This is the top of a low lifting vehicle: a trolley's flat plate lands on it with 1,000 kg. From the vehicle's centre, y to the left, it rests on ten 24 mm pads at (±170, ±205), (±222, ±158) and (0, ±100). Its underside is 167 mm above the floor, and nothing may stand above 180. For service one person swings it up about a hinge line at y −235.5, helped by a 150 N gas spring. Fixed underneath are two hinge leaves with M3 screws at x ±199, ±216 and ±233, y −220.5; the spring's block with M4 at (37.5, −144) and (37.5, −156); and a webbing strap with M4 at (−20.5, −38) and (−20.5, −24). The screws reach up to 5 mm in. Two 4 x 10 mm dowel pins at (±243, 247) are pressed 5 mm in from below and stand out by the other 5. Make 24 a year.

The trolley's plate is flat, so the load passes almost straight through to the pads, about 1 kN each on average. The deck has to bridge between them and be light enough to open by hand.

It is 8 mm 6061 aluminium plate, laser-cut, 500 x 486 mm, which weighs 5.2 kg. The same plate in steel would weigh 15. Its top comes to 175, 5 below the limit. The outline covers all ten pads, and the hinge edge lies at y −232, 3.5 mm clear of the hinge line.

All threads are blind from below, so the top stays plain with nothing to catch a trolley or hold dirt. They are 6.1 mm deep, drilled to 7.2, which suits screws that reach 5 in. That leaves 0.8 mm of plate above each hole, so the holes must be finished with a flat-ended drill and threaded with a bottoming tap: the point of an ordinary 3.3 mm drill runs 1 mm deeper and would break through the top. Two 4 mm pin holes lie near the free corners. The edges have a 0.5 mm chamfer for hands.

The model, in CadQuery:

```python
"""Deck. Its underside lies on z = 0, which is 167 above the floor."""

import cadquery as cq

DECK_X, DECK_FROM, DECK_TO, DECK_T, DECK_EDGE = 250, -232, 254, 8, 0.5
DECK_PINS = [(x, 247) for x in (-243, 243)]
DECK_PIN_D = 4
DECK_PIN_DEEP = 5
HINGE_X = 216
HINGE_Y = -235.5
HINGE_PITCH, LEAF_HOLE = 34, 15
PITCH = {3: 0.5, 4: 0.7, 5: 0.8, 6: 1, 8: 1.25, 10: 1.5, 12: 1.75}
REAM_STOCK, DOWEL_PRESS = 0.2, 0.02  # dowel reamers are this much under size
STAY_BLOCK = 15
STAY_BLOCK_HOLES = [(0, 9), (0, 21)]
STAY_FACE_X, STAY_DECK_Y = 45, -135
STAY_X = STAY_FACE_X - STAY_BLOCK / 2
LANYARD_X = -20.5
LANYARD_Y = -38
LANYARD_PITCH = 14
LEAF_SCREWS = [(side * HINGE_X + k * HINGE_PITCH / 2, HINGE_Y + LEAF_HOLE) for side in (1, -1) for k in (-1, 0, 1)]
STAY_ON_DECK = [(STAY_X, STAY_DECK_Y - y) for _, y in STAY_BLOCK_HOLES]
LANYARD_EYES = [(LANYARD_X, LANYARD_Y + k * LANYARD_PITCH) for k in (0, 1)]
DECK_TAPPED, DECK_THREAD, DECK_DRILLED = {3: LEAF_SCREWS, 4: STAY_ON_DECK + LANYARD_EYES}, 6.1, 7.2


def rounds(points, d, height):
    return cq.Workplane("XY").pushPoints(points).circle(d / 2).extrude(height)


def tap_drill(d):
    return {8: 6.8}.get(d, round(d - PITCH[d], 1))


def deck_blank():
    return (
        cq.Workplane("XY", origin=(0, DECK_FROM, 0))
        .box(2 * DECK_X, DECK_TO - DECK_FROM, DECK_T, centered=(True, False, False))
        .edges("|Z")
        .fillet(2)
    )


deck = deck_blank().faces("<Z or >Z").edges().chamfer(DECK_EDGE)
for d, points in DECK_TAPPED.items():  # blind from below
    deck = deck.cut(rounds(points, d, DECK_THREAD))
    deck = deck.cut(rounds(points, tap_drill(d), DECK_DRILLED))
deck = deck.cut(rounds(DECK_PINS, DECK_PIN_D - DOWEL_PRESS, DECK_PIN_DEEP))
deck = deck.cut(rounds(DECK_PINS, DECK_PIN_D - REAM_STOCK, DECK_PIN_DEEP + 1))

result = deck
```
